The front closure of a 63 mm air cylinder guides and seals a 20 mm rod and also stops the piston; 3,000 are needed a year. Taking the inner face of its retaining ring as datum, the housing is 65 mm wide for 3.4 mm inward and then narrows at 30° to 63.05 mm, an air hole opens from 9.8 mm, the piston must stop at 17 mm, and forward there is 6.5 mm of depth inside the ring's lugs, which leave 54 mm free. It carries a 20 × 26 × 4.5 mm rod seal with a dust lip, a pressed-in bush 23 mm across and 13 long, and a 59.5 × 2 mm O-ring, and it bears 4.7 kN of air at proof pressure, piston blows of about 13 kN and 155 N sideways at the bush, among weld spatter.

The blow arrives near the rod and leaves at the retaining ring, so the shape is a hub and a rim joined by a 6.5 mm web and eight ribs, which widen from 3.5 mm at the hub's end to 5 mm at the web. Milling those pockets in every piece would cost more than casting them, so it is die-cast in A380 with 4° of draft. The seats are turned in one chucking, the pores sealed with resin, and the part chromated and painted.

Room lengthwise is short. The rod seal therefore sits partly in a 35 mm boss that stands 6 mm forward, which frees the hub for the bush. The bush seat is 13.5 mm deep, so the bush ends 0.5 mm below the hub's face and the piston never strikes it. The hub is 30.5 mm across, with a 3.75 mm wall round the seat. The rim ends at 9.7 mm, just short of the air hole. The O-ring groove, 60 mm across, squeezes the cord by about 24%.

The part in build123d (millimetres):

```python
"""Collar."""

from math import radians, tan
from build123d import *

BREAK = 0.4
BORE = 63  # H8, the standard bore of this frame
MOUTH_D = 65
LEAD_ANGLE = 30
CONE_L = (MOUTH_D - BORE) / 2 / tan(radians(LEAD_ANGLE))
BOSS_D, BOSS_H, BOSS_ROOT_R, BOSS_EDGE_R = 35, 6, 2, 0.8
ROD_CLEAR_D, ROD_CLEAR_CHAMFER = 22, 0.5
FLANGE_L, RIM_L, RIM_IN_D = 3, 9.7, 54
WEB_T, RIBS, RIB_W, RIB_LAND, POCKET_R = 6.5, 8, 3.4, 1.5, 2.5
HUB_D, HUB_L = 30.5, 17
CAST_DRAFT, CAST_R = 4, 1.5
COLLAR_PLAY = 0.1
GASKET_AT, GASKET_GROOVE_D, GASKET_GROOVE_W = 5.6, 60, 2.7
ROD_SEAL_AT = -3.5
ROD_SEAL_D = 26
ROD_SEAL_GROOVE_W = 5
BUSH_D = 23
BUSH_SEAT_L = 13.5


def half_section(*points):
    """A closed outline of (radius, z) points, to be revolved about z."""
    with BuildSketch(Plane.XZ) as section:
        Polygon(*points, align=None)
    return section.sketch


def collar_pockets():
    """What the die cores out between hub, ribs and rim."""
    lean, top = tan(radians(CAST_DRAFT)), HUB_L + 1
    with BuildPart() as pockets:
        with BuildSketch(Plane.XY.offset(top).reverse()) as mouths:
            Circle(RIM_IN_D / 2 + (top - RIM_L) * lean)
            Circle(HUB_D / 2 - (top - HUB_L) * lean, mode=Mode.SUBTRACT)
            with PolarLocations(0, RIBS):
                Rectangle(MOUTH_D / 2, RIB_W, align=(Align.MIN, Align.CENTER), mode=Mode.SUBTRACT)
            fillet(mouths.vertices(), POCKET_R)
        extrude(amount=top - WEB_T, taper=CAST_DRAFT)
    return [pocket.fillet(CAST_R, pocket.edges().group_by(Axis.Z)[0]) for pocket in pockets.solids()]


def collar_casting(hub_l):
    """The collar as the die shapes it, less its bore: boss, rim and hub on a web, with ribs that take the piston's blow from the hub to the rim."""
    lean, rim = tan(radians(CAST_DRAFT)), MOUTH_D / 2
    boss_edge, boss_root = (BOSS_D / 2, -BOSS_H), (BOSS_D / 2 + BOSS_H * lean, 0)
    rib_top, rib_foot = HUB_D / 2 + RIB_LAND, RIM_IN_D / 2 - RIB_LAND
    with BuildPart() as casting:
        with BuildSketch(Plane.XZ) as section:
            Polygon((0, -BOSS_H), boss_edge, boss_root, (rim + RIM_L * lean, 0), (rim, RIM_L), (rib_foot, RIM_L),
                    (rib_top + (rib_foot - rib_top) * (HUB_L - hub_l) / (HUB_L - RIM_L), hub_l), (0, hub_l), align=None)
            for corner, radius in ((boss_edge, BOSS_EDGE_R), (boss_root, BOSS_ROOT_R)):
                fillet(section.vertices().sort_by_distance(corner)[0], radius)
        revolve(axis=Axis.Z)
        add(collar_pockets(), mode=Mode.SUBTRACT)
    return casting.part


flange, pilot = (MOUTH_D - COLLAR_PLAY) / 2, (BORE - COLLAR_PLAY) / 2
cone_at = FLANGE_L + COLLAR_PLAY / 2 / tan(radians(LEAD_ANGLE))
clear, seat, seat_at = ROD_CLEAR_D / 2, BUSH_D / 2, HUB_L - BUSH_SEAT_L
with BuildPart() as collar:
    add(collar_casting(HUB_L))
    revolve(half_section((flange, 0), (MOUTH_D, 0), (MOUTH_D, RIM_L), (pilot - BREAK, RIM_L), (pilot, RIM_L - BREAK),
                         (pilot, cone_at + CONE_L), (flange, cone_at)), Axis.Z, mode=Mode.SUBTRACT)
    with BuildSketch(Plane.XY.offset(GASKET_AT)):
        Circle(MOUTH_D / 2)
        Circle(GASKET_GROOVE_D / 2, mode=Mode.SUBTRACT)
    extrude(amount=GASKET_GROOVE_W, mode=Mode.SUBTRACT)
    revolve(half_section((0, -BOSS_H), (clear + ROD_CLEAR_CHAMFER, -BOSS_H), (clear, ROD_CLEAR_CHAMFER - BOSS_H), (clear, seat_at),
                         (seat, seat_at), (seat, HUB_L - BREAK), (seat + BREAK, HUB_L), (0, HUB_L)), Axis.Z, mode=Mode.SUBTRACT)
    with Locations((0, 0, ROD_SEAL_AT + ROD_SEAL_GROOVE_W / 2)):
        Cylinder(ROD_SEAL_D / 2, ROD_SEAL_GROOVE_W, mode=Mode.SUBTRACT)

result = collar.part
```
